This is the turning housing of a robot's wheel motor. It carries the tyre outside and the magnets inside.

Datum: the tyre's middle on the wheel axis; z points outboard.
- Tyre bonded on a 114 mm seat from z = −20 to 20.
- Magnet ring 99.9 mm across, 24 mm long, centred on z = 0 and glued in. The air gap to the stator is only 0.5 mm.
- Coil heads reach z = 16, inside an 84 mm circle.
- Outboard bearing 6001 (28 mm outside, 8 wide) from z = 18; the fixed axle ends at z = 26.
- Inboard lid seats at z = −20, with a 99.95 mm spigot and six M3 screws.
- A body panel stands at z = 42.
- Loads: 250 N on the tyre, 10 N m of torque.
- Dust and splashes must stay out, and the motor's heat must get out. 400 a year.

With an air gap of 0.5 mm, the magnets' bore and the bearing seat must share one axis. I turn both from the open side in one clamping, from 6061 bar. Aluminium also carries the winding's heat to the outer face.

The shape is a cup with a closed outboard end, so there is no seal on that side. A 100 mm bore ends in a shoulder at z = 12, against which the magnet ring is glued. Behind it the cup narrows to 92 mm, and its floor at z = 18 clears the coil heads by 2 mm. The bearing sits in a boss that swells to z = 29, with a relief that clears the end of the axle by 1 mm.

Between magnet bore and tyre seat the wall is 7 mm. The six M3 threads lie in its middle, on a 107 mm circle, which leaves 2 mm either side. An outboard lip of 118 mm backs the tyre's edge.

The model, in CadQuery:

```python
"""Hub."""

import math
import cadquery as cq

PITCH = {3: 0.5, 4: 0.7, 5: 0.8, 6: 1}
TYRE_HALF = 23
HUB_D, HUB_BOSS_D, HUB_BOSS_Z = 118, 88, 29
TYRE_SEAT = 114
LIP_Z = 20
HUB_BORE, HUB_ROOM, HUB_FLOOR, HUB_RELIEF, HUB_RELIEF_Z = 100, 92, 18, 22, 27
HUB_PCD, HUB_SCREWS, HUB_THREAD = 107, 6, 8
OUTER_BEARING = (12, 17.1, 28, 8)
TIGHT = 0.02
STACK_HALF = 12


def turned(profile):
    """A body of revolution about z from (diameter, z) corners."""
    return (
        cq.Workplane("XZ")
        .polyline([(d / 2, z) for d, z in profile])
        .close()
        .revolve(360, (0, 0, 0), (0, 1, 0))
    )


def tapped(size, depth):
    """A blind tapped hole from z = 0 down: the thread, then three pitches of tap drill and its point."""
    core, end = size - PITCH[size], -depth - 3 * PITCH[size]
    return turned([(0, 0), (size, 0), (size, -depth), (core, -depth), (core, end), (0, end - core / 2 / math.tan(math.radians(59)))])


BEARING_FLOOR = HUB_FLOOR + OUTER_BEARING[3]
HUB_BOSS_SLOPE = 2 * (HUB_BOSS_Z - TYRE_HALF)
HUB_FACE = [(HUB_BOSS_D - HUB_BOSS_SLOPE / 2, HUB_BOSS_Z), (HUB_BOSS_D + HUB_BOSS_SLOPE / 2, TYRE_HALF), (HUB_D - 1, TYRE_HALF), (HUB_D, TYRE_HALF - 0.5)]
HUB_OUTSIDE = [(TYRE_SEAT, -LIP_Z), (TYRE_SEAT, LIP_Z), (HUB_D, LIP_Z)]
HUB_INSIDE = [(HUB_BORE + 1, -LIP_Z), (HUB_BORE, 0.5 - LIP_Z), (HUB_BORE, STACK_HALF), (HUB_ROOM, STACK_HALF), (HUB_ROOM, HUB_FLOOR), (OUTER_BEARING[2] + 1, HUB_FLOOR),
              (OUTER_BEARING[2] - TIGHT, HUB_FLOOR + 0.5), (OUTER_BEARING[2] - TIGHT, BEARING_FLOOR), (HUB_RELIEF, BEARING_FLOOR)]

hub = turned([(0, HUB_BOSS_Z), *HUB_FACE, *HUB_OUTSIDE[::-1], *HUB_INSIDE, (HUB_RELIEF, HUB_RELIEF_Z), (0, HUB_RELIEF_Z)])

screw = tapped(3, HUB_THREAD).val()
screws = (
    cq.Workplane(cq.Plane((0, 0, -LIP_Z), (1, 0, 0), (0, 0, -1)))
    .polarArray(HUB_PCD / 2, 0, 360, HUB_SCREWS)
    .eachpoint(lambda loc: screw.moved(loc))
)

result = hub.cut(screws)
```
